Design the housing between the two covers of a servo that drops through a 100 × 49 mm opening. Heights count from the lower seam; the upper seam is at 56.1 mm. From above it takes a gear deck of 91.6 × 40.9 mm, whose underside lies at 38.6. Under the deck run a 32.4 mm wheel at x 6.1 and a 36 mm wheel at x 27.4, down to 28.1. The first wheel's 15 × 3 mm bearing stands at 24.8. A motor, 40 mm across and 42 long, comes from below at x 25.5, with its face at 23.6, a 14 × 2 mm pilot and two M4 threads 25 mm apart; it sheds about 11 W. At x −25.35 a 9 mm rotating stem passes a 13 × 3 lip seal down to an angle sensor board at 20.6, and two more boards hang below. Both covers are screwed on at x ±45.55, y ±20.2. We need 400 a year.

Gears above, motor and electronics below: the part is a block with a floor in the middle. It is milled from 6061-T6, which carries the motor's heat to the outside, and anodised.

Deck recess, bearing seat, seal seat, dowel holes and the motor's pilot hole are all cut from above in one set-up, so the gear centres don't depend on turning the part over. The motor's floor is 3.5 mm thick, but only 0.9 where the first wheel's bearing seat overlaps the motor's. Its seat is bored to 40.1 mm, close enough to pass heat, and a 2 mm wall parts it from the board bay.

A 3 mm spigot under the seam centres the lower cover. It is left out beside the motor, where it would be too thin. The upper seam has a 1.2 mm rebate for a gasket. Ten grooves, 0.8 mm wide and deep, add over a quarter to the side surface, though slots so narrow cool less than that suggests.

CAD program (CadQuery, mm):

```python
"""Middle case. Origin in the middle of the lower seam; heights named _Z count from the servo's base, 35 mm below it."""

import math
import cadquery as cq

LENGTH, WIDTH, TOP_Z = 98.7, 48, 131.1
END, SIDE = LENGTH / 2, WIDTH / 2
LOW_SEAM_Z, TOP_SEAM_Z = 35, 91.1
CORNER_R = 3
SCREW_INSET = 3.8
RECESS_Z = TOP_Z - 10
LEAD_IN = 0.4
SLIT_SIDE, SLIT_END, SLIT_H = 76, 24, 1.2  # where the gasket rebate opens between the corner pads
GROOVES, GROOVE_Z, GROOVE_PITCH, GROOVE_W, GROOVE_DEEP = 10, 44, 4, 0.8, 0.8
STEP_Z = 14
WALL = 3.5
ROOM_R = 5.5
PILOT_PLAY = 0.04
LIP_H, LIP_W, LIP_GAP = 3, 1.5, 20  # spigot under the middle case


class Gear:
    def __init__(self, module, teeth, tip_d):
        self.pitch_d = module * teeth
        self.tip_d = tip_d  # leaves a land of 0.35 module or more


def centre_distance(pinion, wheel):
    return round((pinion.pitch_d + wheel.pitch_d) / 2, 2)


MOTOR_PINION, FIRST_WHEEL = Gear(0.4, 17, 7.9), Gear(0.4, 80, 32.4)
FIRST_PINION, SECOND_WHEEL = Gear(0.6, 12, 8.8), Gear(0.6, 59, 36)
SECOND_PINION, THIRD_WHEEL = Gear(0.8, 13, 12.65), Gear(0.8, 47, 38.25)
THIRD_PINION, OUTPUT_WHEEL = Gear(1.25, 13, 19.8), Gear(1.25, 33, 42.25)
OUTPUT_X = SIDE - END
THIRD_X = OUTPUT_X + centre_distance(THIRD_PINION, OUTPUT_WHEEL)
SECOND_X = THIRD_X + centre_distance(SECOND_PINION, THIRD_WHEEL)
FIRST_X = SECOND_X - centre_distance(FIRST_PINION, SECOND_WHEEL)
MOTOR_X = FIRST_X + centre_distance(MOTOR_PINION, FIRST_WHEEL)
TIP_ROOM = 0.4
PRESS = 0.02
DECK_Z = 73.6
WELL_Z = 89.4
FIRST_Z = 59.8
FLOOR_Z, MOTOR_FACE_Z = 62.1, 58.6  # the motor's mounting plate
LEDGE_Z = 55.6  # carries the encoder board and the spacers
WIDE_CHAMBER = (15.5, 40.6)
B6700_OUTSIDE, B6700_PRESS = 15, 0.01
B6700_SHOULDER = 13.6  # inside of the seat's floor, which bears on the outer ring only
SEAT_RELIEF = 0.3
EDGE = 0.3
MOTOR_D = 40
MOTOR_PILOT = (14, 2)
MOTOR_PCD = 25
MOTOR_PLAY = 0.1
HOLDER_HOLE_D = 10
GREASE_SEAL_D = 13
GREASE_SEAL_W = 3
THREADS = {3: (0.5, 3.4), 4: (0.7, 4.3)}  # pitch, clearance hole
TOP_SCREW = (4, 40)  # length
BOTTOM_SCREW = (3, 25)
BOTTOM_HEAD_Z = STEP_Z + 3.5
DECK_SCREW, DECK_SCREW_AT = (3, 25), (-13.8, 16.5)
MOTOR_SCREW = (4, 8)
BOARD_SCREW = (3, 6)
DOWEL_D = 4
DOWEL_DRILL = 3.8
DRILL_POINT = 140
REAMER_ROOM = 0.7
CASE_DOWEL_AT, CASE_DOWEL_Z = (-37.5, 13.4), DECK_Z - 8  # from the middle case into the deck
SPACER_STUD = 5
BAY_END = MOTOR_X - MOTOR_D / 2 - 2  # the middle case's room for the boards
SENSOR_POCKET, SENSOR_POCKET_Z = (-43, -13, 19), 69  # from x, to x, width; its ceiling
ENCODER_SCREW_Y = 14.5
STACK_AT = (-35.5, 12.8)
CONTROL_AT = (-10.3, 14.5)
POWER_AT = (7.5, 16)


def pair(x, y):
    return [(x, -y), (x, y)]


def corners(x, y):
    return pair(-x, y) + pair(x, y)


CASE_SCREWS = corners(END - SCREW_INSET, SIDE - SCREW_INSET)
DECK_SCREWS = pair(*DECK_SCREW_AT)
CASE_DOWELS = pair(*CASE_DOWEL_AT)
MOTOR_SCREWS = pair(MOTOR_X, MOTOR_PCD / 2)
ENCODER_SCREWS = pair(OUTPUT_X, ENCODER_SCREW_Y)
STACK_HOLES, CONTROL_HOLES, POWER_HOLES = pair(*STACK_AT), pair(*CONTROL_AT), pair(*POWER_AT)
TOP_TAP = (TOP_SCREW[0], TOP_SCREW[1] - (RECESS_Z - TOP_SEAM_Z))
BOTTOM_TAP = (BOTTOM_SCREW[0], BOTTOM_SCREW[1] - (LOW_SEAM_Z - BOTTOM_HEAD_Z))
DECK_TAP = (DECK_SCREW[0], DECK_SCREW[1] - (WELL_Z - DECK_Z))
LEDGE_TAP = (BOARD_SCREW[0], SPACER_STUD)


def tap_sizes(thread, engaged):
    """Drill diameter, depth of the thread and depth of the drilled hole."""
    pitch = THREADS[thread][0]
    return round(thread - pitch, 2), round(engaged + 1.7 * pitch, 1), round(engaged + 3.5 * pitch, 1)


def octagon_corners(inset, diagonal=None):
    """The outline of the seams, which passes inside the corner pads, set in from the outside."""
    nx, ny = SIDE - SLIT_END / 2, END - SLIT_SIDE / 2
    reach = nx * END + ny * SLIT_END / 2 - math.hypot(nx, ny) * (inset - 0.2 if diagonal is None else diagonal)
    x, y = END - inset, SIDE - inset
    xs, ye = (reach - ny * y) / nx, (reach - nx * x) / ny
    return [(x, ye), (xs, y), (-xs, y), (-x, ye), (-x, -ye), (-xs, -y), (xs, -y), (x, -ye)]


def prism(points, z0, z1, r=0):
    """An upright prism between two heights, with its corners rounded."""
    body = cq.Workplane("XY", origin=(0, 0, z0)).polyline(points).close().extrude(z1 - z0)
    return body.edges("|Z").fillet(r) if r else body


def room(z0, z1, inset=0):
    return prism(octagon_corners(WALL + inset), z0, z1, ROOM_R)


def chambers(circles, z0, z1):
    """Round rooms in a row along x, as (centre, diameter), with the cusps between them rounded."""
    rooms = cq.Workplane("XY", origin=(0, 0, z0))
    for x, d in circles:
        rooms = rooms.moveTo(x, 0).circle(d / 2).extrude(z1 - z0)
    return rooms.edges("|Z").filter(lambda e: abs(e.Center().y) > 1).fillet(CORNER_R)


def board_bay(z0, z1):
    inset = WALL + LIP_W
    y = SIDE - inset
    points = [(BAY_END, y), *octagon_corners(inset)[2:6], (BAY_END, -y)]
    return prism(points, z0, z1, ROOM_R)


def sensor_pocket(z0, z1):
    start, stop, wide = SENSOR_POCKET
    points = [(start, -wide / 2), (stop, -wide / 2), (stop, wide / 2), (start, wide / 2)]
    return prism(points, z0, z1, ROOM_R)


def lip_gaps(z0, z1):
    """The spigot is left out where the motor's seat comes close to it."""
    across = cq.Workplane("XY", origin=(MOTOR_X, 0, z0)).rect(LIP_GAP, WIDTH).extrude(z1 - z0)
    along = cq.Workplane("XY", origin=(MOTOR_X, 0, z0)).box(
        END - MOTOR_X, LIP_GAP, z1 - z0, centered=(False, True, False)
    )
    return across.union(along)


def turned(points):
    """A round tool on the z axis, from its profile as (radius, height)."""
    return cq.Workplane("XZ").polyline(points).close().revolve(360, (0, 0, 0), (0, 1, 0))


def hole(d, deep, lead_in=0):
    """A hole down from z = 0, with its chamfer."""
    mouth = [(d / 2 + lead_in, 0), (d / 2, -lead_in)] if lead_in else [(d / 2, 0)]
    return turned([(0, 0), *mouth, (d / 2, -deep), (0, -deep)])


def drilled(d, deep, drill_d, drill_deep):
    """A blind hole down from z = 0, with the drilled hole under it that ends in the drill's point."""
    point = drill_d / 2 / math.tan(math.radians(DRILL_POINT / 2))
    return turned([
        (0, 0),
        (d / 2, 0),
        (d / 2, -deep),
        (drill_d / 2, -deep),
        (drill_d / 2, -drill_deep),
        (0, -drill_deep - point),
    ])


def tapped(thread, engaged):
    """A blind thread down from z = 0, with the drilled hole under it."""
    drill_d, thread_deep, drill_deep = tap_sizes(thread, engaged)
    return drilled(thread, thread_deep, drill_d, drill_deep)


def reamed(d, deep):
    """A blind reamed hole down from z = 0, with the drilled hole under it."""
    return drilled(d, deep, DOWEL_DRILL, deep + REAMER_ROOM)


def sink(tool, places, z, below=False):
    """Copies of a hole at each place, entering at height z from above or from below."""
    if below:
        tool = tool.rotate((0, 0, 0), (1, 0, 0), 180)
    shape = tool.val()
    return cq.Workplane("XY", origin=(0, 0, z)).pushPoints(places).eachpoint(lambda loc: shape.moved(loc), True)


z = LOW_SEAM_Z
high = TOP_SEAM_Z - z
case = cq.Workplane("XY").box(LENGTH, WIDTH, high, centered=(True, True, False)).edges("|Z").fillet(CORNER_R)

# Cooling grooves
core = (
    cq.Workplane("XY")
    .box(LENGTH - 2 * GROOVE_DEEP, WIDTH - 2 * GROOVE_DEEP, GROOVE_W)
    .edges("|Z")
    .fillet(CORNER_R - GROOVE_DEEP)
)
groove = cq.Workplane("XY").box(LENGTH + 2, WIDTH + 2, GROOVE_W).cut(core)
for k in range(GROOVES):
    case = case.cut(groove.translate((0, 0, GROOVE_Z - z + k * GROOVE_PITCH)))

rebate = prism(octagon_corners(0, diagonal=0), high - SLIT_H, high)
case = case.cut(rebate)

# From above: the deck's recess and the room of the two fast stages
lower_gear_room = [
    (FIRST_X, FIRST_WHEEL.tip_d + 2 * TIP_ROOM),
    WIDE_CHAMBER,
    (SECOND_X, SECOND_WHEEL.tip_d + 2 * TIP_ROOM),
]
plate = FLOOR_Z - MOTOR_FACE_Z
case = (
    case.cut(room(DECK_Z - z, high))
    .cut(chambers(lower_gear_room, FLOOR_Z - z, high))
    .cut(sink(hole(MOTOR_PILOT[0], plate), [(MOTOR_X, 0)], FLOOR_Z - z))
    .cut(sink(hole(THREADS[MOTOR_SCREW[0]][1], plate), MOTOR_SCREWS, FLOOR_Z - z))
    .cut(sink(hole(GREASE_SEAL_D, GREASE_SEAL_W, LEAD_IN), [(OUTPUT_X, 0)], DECK_Z - z))
    .cut(sink(hole(HOLDER_HOLE_D, DECK_Z - SENSOR_POCKET_Z), [(OUTPUT_X, 0)], DECK_Z - z))
    .cut(sink(hole(B6700_OUTSIDE - B6700_PRESS, FLOOR_Z - FIRST_Z, EDGE), [(FIRST_X, 0)], FLOOR_Z - z))
    .cut(sink(hole(B6700_SHOULDER, SEAT_RELIEF), [(FIRST_X, 0)], FIRST_Z - z))
    .cut(sink(reamed(DOWEL_D - PRESS, DECK_Z - CASE_DOWEL_Z), CASE_DOWELS, DECK_Z - z))
    .cut(sink(tapped(*DECK_TAP), DECK_SCREWS, DECK_Z - z))
    .cut(sink(tapped(*TOP_TAP), CASE_SCREWS, high))
)

# From below: spigot, motor seat and board bay
spigot = room(-LIP_H, 0, PILOT_PLAY).cut(lip_gaps(-LIP_H, 0))
case = (
    case.union(spigot)
    .cut(sink(hole(MOTOR_D + MOTOR_PLAY, MOTOR_FACE_Z - z + LIP_H), [(MOTOR_X, 0)], -LIP_H, True))
    .cut(board_bay(-LIP_H, LEDGE_Z - z))
    .cut(sensor_pocket(LEDGE_Z - z, SENSOR_POCKET_Z - z))
    .cut(sink(tapped(*LEDGE_TAP), ENCODER_SCREWS + STACK_HOLES + CONTROL_HOLES, LEDGE_Z - z, True))
    .cut(sink(tapped(*LEDGE_TAP), POWER_HOLES, -LIP_H, True))
    .cut(sink(tapped(*BOTTOM_TAP), CASE_SCREWS, 0, True))
)

result = case
```
